- Carries the sixteen spring contacts of a two-ended RJ45 coupler on its circuit board and keeps each within a 0.71 mm zone.
- Datum: coupler's centre, underside z = 0. Given for the −y port; the +y port is this turned 180° about z.
- Contacts: 0.45 mm wire at 1.02 pitch. Tails at y −7.0 and −8.6 in turn, the first at x 3.57, y −7.0, ending at z 1.7. Each bends forward from z 4.3 at 0.9 radius, drops past the board's end, and slopes back to a tip at y −5.8, z 9.2, which a plug presses to z 7.6 with up to 1.6 N.
- Board: top z 3.1, 0.8 thick; 1.0 mm locating hole at (−4.75, −7.3).
- Housing: floor z 1.26; rails at x ±5.65 at y −6, up to z 4.4; wall's rear face y −5.7, with a contact opening 7.9 wide.
- Plug slides at z 6.8, sometimes nose down.
- V-0, 60 °C; 300,000 a year.

At 1.02 mm pitch, a 0.55 mm slot gives each wire 0.1 mm of play and leaves 0.47 mm walls. Flame-retardant nylon, injection moulded, fills those. The slots are only 2.9 mm deep, which keeps the mould's blades short, and nothing is undercut, so an open-and-shut mould will do.

The tails press into 0.42 mm holes through 1.0 mm of deck, and the wires' bends begin at its top. In front of the bends the slots are open below, so the wires can drop past the board. A comb up to z 8.8 guides the tips through their stroke.

Cheeks beside the slots form the plug's floor at z 6.8; their ramped ends lift a nose that comes in low.

Eight-sided pegs, 1.1 mm across the corners, crush into the board. At 1.7 mm long they enter 0.3 mm before the tails and still clear the housing's floor. Four ribs set on edge touch the rails and centre the wires. A 1 mm lug stands 0.1 mm behind each wall.

The part in CadQuery (millimetres):

```python
"""Holder."""

import cadquery as cq
from math import radians, tan

HALF = 15.8
DRAFT = 0.5  # the holder narrows upward, the housing's rails toward each port
LEAN = tan(radians(DRAFT))
FLOOR = 6.8
CATCH = 2.4
WAYS, PITCH, SLOT = 8, 1.02, 0.55
PIN_X = {pin: ((WAYS + 1) / 2 - pin) * PITCH for pin in range(1, WAYS + 1)}
STOP_Y = CATCH + 6.4 - HALF  # the back wall stops the plug, with room for its latch to swing up
BACK_Y = STOP_Y + 1.3  # the rear of that wall
BOARD_T = 0.8
BOARD_Z = 2.3
PLAY = 0.2
BOARD_TOP = BOARD_Z + BOARD_T
RAIL_X = 5.7
RAIL_H = 1.3
PEG_HOLE_D = 1.0
PEGS = [(end * 4.75, end * 7.3) for end in (-1, 1)]
HOLDER_W, HOLDER_L, CHANNEL_W, VANE_L, VANE_TOP = 10.6, 24.4, 8.4, 7.0, 6.0
COMB_Y, COMB_TOP, COMB_LEAD = STOP_Y + 0.4, 8.8, 0.1  # the comb stands in the wall's contact opening
CHEEK_RAMP, CHEEK_RAMP_L = 0.7, 1.5  # lifts the nose of a plug that comes in tilted
DECK_TOP, GRIP_D = BOARD_TOP + 1.2, 0.42  # the tails are pressed through the deck
STANDOFF, SOLDER_L = 0.2, 2.8
PEG_D, PEG_L, PEG_LEAD = PEG_HOLE_D + 0.1, 1.7, 0.15  # eight-sided, across the corners
LUG = 1.0  # a cube on each cheek
RIB_Y, RIB_R = 6.0, 0.5  # crush ribs, square and set on edge
BEND_R = 0.9
LONG, SHORT = -7.0, -8.6  # neighbours stand apart, against crosstalk
TAIL_Y = {pin: LONG if pin % 2 else SHORT for pin in PIN_X}


def tails():
    """Where the tails of both ports stand."""
    return [(end * x, end * TAIL_Y[pin]) for pin, x in PIN_X.items() for end in (1, -1)]


holder = (
    cq.Workplane("XY", origin=(0, 0, BOARD_TOP))
    .rect(HOLDER_W, HOLDER_L)
    .extrude(FLOOR - BOARD_TOP, taper=DRAFT)
)

# The cheeks beside this channel are the ports' floor; their ends are ramped
for length, level in (HOLDER_L, VANE_TOP), (HOLDER_L - 2 * VANE_L, DECK_TOP):
    holder = holder.cut(
        cq.Workplane("XY", origin=(0, 0, level)).rect(CHANNEL_W, length).extrude(FLOOR - level)
    )
nose = HOLDER_L / 2
ramp = (
    cq.Workplane("YZ")
    .polyline([(nose, FLOOR), (nose - CHEEK_RAMP_L, FLOOR), (nose, FLOOR - CHEEK_RAMP)])
    .close()
    .extrude(HOLDER_W, both=True)
)
holder = holder.cut(ramp).cut(ramp.mirror("XZ"))

# Room for the solder round each port's tails; it vents through the slots
holder = holder.cut(
    cq.Workplane("XY", origin=(0, 0, BOARD_TOP))
    .pushPoints([(0, end * (LONG + SHORT) / 2) for end in (1, -1)])
    .rect(CHANNEL_W, SOLDER_L)
    .extrude(STANDOFF)
)

# Each wire drops into a slot, which is open below in front of its heel, and its tail into a tight hole
for pin, x in PIN_X.items():
    heel = TAIL_Y[pin] - BEND_R
    slot = (
        cq.Workplane("YZ", origin=(x, 0, 0))
        .polyline([(-nose, 0), (heel, 0), (heel, DECK_TOP), (COMB_Y, DECK_TOP), (COMB_Y, FLOOR), (-nose, FLOOR)])
        .close()
        .extrude(SLOT / 2, both=True)
    )
    holder = holder.cut(slot).cut(slot.rotate((0, 0, 0), (0, 0, 1), 180))
holder = holder.cut(cq.Workplane("XY").pushPoints(tails()).circle(GRIP_D / 2).extrude(FLOOR))

# Each port's comb keeps the tips apart over their whole stroke
comb = (
    cq.Workplane("XY", origin=(0, (COMB_Y + VANE_L - nose) / 2, VANE_TOP))
    .rarray(PITCH, 1, WAYS - 1, 1)
    .rect(PITCH - SLOT, VANE_L - nose - COMB_Y)
    .extrude(COMB_TOP - VANE_TOP)
    .faces(">Z")
    .edges("|Y")
    .chamfer(COMB_LEAD)
)
holder = holder.union(comb).union(comb.rotate((0, 0, 0), (0, 0, 1), 180))

# A lug behind each back wall places it along the ports
holder = holder.union(
    cq.Workplane("XY", origin=(0, 0, FLOOR))
    .pushPoints([(end * (CHANNEL_W + LUG) / 2, end * (BACK_Y + (PLAY + LUG) / 2)) for end in (1, -1)])
    .rect(LUG, LUG)
    .extrude(LUG)
)

# Ribs beside each comb meet the rails and centre the wires in their zones of 0.71 (IEC 60603-7)
holder = holder.union(
    cq.Workplane("XY", origin=(0, 0, BOARD_TOP))
    .rarray(2 * (RAIL_X - RIB_Y * LEAN - RIB_R), 2 * RIB_Y, 2, 2)
    .polygon(4, 2 * RIB_R)
    .extrude(RAIL_H)
)

# Pegs enter the board before the tails, and their corners crush in its holes
peg = (
    cq.Workplane("XY")
    .polygon(8, PEG_D)
    .extrude(-PEG_L)
    .faces("<Z")
    .edges()
    .chamfer(PEG_LEAD)
    .rotate((0, 0, 0), (0, 0, 1), 22.5)
)
for x, y in PEGS:
    holder = holder.union(peg.translate((x, y, BOARD_TOP)))

result = holder
```
